We need the fork that joins an air cylinder's rod to the crank of a vacuum valve, in plant air, for a push of up to 1,178 N. From the axis of the 8 mm joint pin, which has 20.1 mm between its head and its clip, the rod's M10 thread ends 26 mm back and its lock nut bears at 40 mm; the crank is 10 mm thick, with a 16 mm wide eye on the pin and a 20 mm wide hub 35.4 mm away, and it swings from 45° over the rod's side of the pin to 45° beyond it. A guard's floor passes 9.1 mm below the pin at the lowest point of its travel, and the valves are built at 300 a year.

At 300 a year a sawn piece of 16 × 20 mm bar, milled and drilled, needs no tooling. S355 is ample, and zinc plating protects it in plant air.

The 20 mm width fills the pin between head and clip. A slot of 11 mm gives the 10 mm crank 0.5 mm at each side and leaves two cheeks of 4.5 mm. Beside the pin hole they have 2 × 4.5 × 8 = 72 mm², so 1,178 N makes 16 MPa.

The end is rounded to 8 mm radius about the pin, which keeps 1.1 mm from the guard's floor at the lowest point.

The slot's depth comes from the crank. With the crank at 45° over the fork, its edge reaches about 21 mm behind the pin, so the slot keeps its full width for 20 mm and ends in a round at 25.5 mm. The body is 40 mm long from the pin to the nut's face. That leaves 14.5 mm of M10 thread, and the rod fills 14 mm of it without touching the crank.

The part in CadQuery (millimetres):

```python
"""Clevis."""

import cadquery as cq

CLEVIS_W, CLEVIS_H, CLEVIS_L, CLEVIS_SLOT, CLEVIS_GAP, PIN_D = 20, 16, 40, 20, 11, 8

slot = (
    cq.Workplane("XZ")
    .slot2D(2 * CLEVIS_SLOT + CLEVIS_GAP, CLEVIS_GAP)
    .extrude(CLEVIS_H, both=True)
)
bore = (
    cq.Workplane("YZ", origin=(-CLEVIS_L, 0, 0))
    .circle(5)
    .extrude(CLEVIS_L - CLEVIS_SLOT)
)

clevis = (
    cq.Workplane("XY", origin=(-CLEVIS_L, 0, 0))
    .box(CLEVIS_L, CLEVIS_H, CLEVIS_W, centered=(False, True, True))
    .union(cq.Workplane("XY").cylinder(CLEVIS_W, CLEVIS_H / 2))
    .faces(">Z")
    .workplane(origin=(0, 0, 0))
    .hole(PIN_D)
    .cut(slot)
    .cut(bore)
)

result = clevis
```
